Background: a toddler tips a small round mirror on a play board and sees their own face.

The frame holds the mirror, a disc 50 mm in diameter and 2 mm thick. All positions are from the frame's centre.
- It turns right round, about an axis across the board, in a notch that ends in a half circle of 43.5 mm radius.
- Two 3 x 20 mm steel pins carry it, one at each side. Each pin's outer end must lie 50 mm from the centre to reach its bearing.
- The mirror should stay at any angle where it is left, and 5 N at the finger should move it.
- Nothing may come off under a 90 N pull.
- Yearly need: 20,000.

The pins settle the section. Each reaches from 50 mm back to 30 mm from the centre, so the frame needs uncut wood there. A 78 mm disc gives each pin a 9 mm seat and leaves 4.5 mm to the notch.

I rout it from 12 mm plywood, which will not split along one grain line when the pins are pressed into their 2.8 mm holes. The holes lie at mid-thickness, so the disc is nearly balanced and friction can hold it at any angle.

The mirror is bonded in a recess 51 mm across and 2.5 mm deep. That leaves 0.5 mm round the disc and sinks its face 0.5 mm below the rim. The recess ends 4.5 mm short of the pin holes. Both rims are rounded by 2 mm, since fingers push there. The frame is painted, with the glue face masked.

The part in FreeCAD (millimetres):

```python
"""Mirror frame."""

import FreeCAD as App
import Part
from FreeCAD import Vector

FRAME_D = 78
FRAME_T = 12
FRAME_ROUND = 2
RECESS_D = 51
RECESS_DEEP = 2.5
PIN_HOLE = 2.8
PIN_SEAT = 9

frame = Part.makeCylinder(FRAME_D / 2, FRAME_T, Vector(0, 0, -FRAME_T / 2))
rims = [e for e in frame.Edges if isinstance(e.Curve, Part.Circle)]
frame = frame.makeFillet(FRAME_ROUND, rims)

recess = Part.makeCylinder(
    RECESS_D / 2, FRAME_T, Vector(0, 0, FRAME_T / 2 - RECESS_DEEP)
)

# runs out past the rim
pin = Part.makeCylinder(
    PIN_HOLE / 2,
    2 * PIN_SEAT,
    Vector(FRAME_D / 2 - PIN_SEAT, 0, 0),
    Vector(1, 0, 0),
)

result = frame.cut(recess).cut(pin).cut(pin.mirror(Vector(0, 0, 0), Vector(1, 0, 0)))
Part.show(result)
```
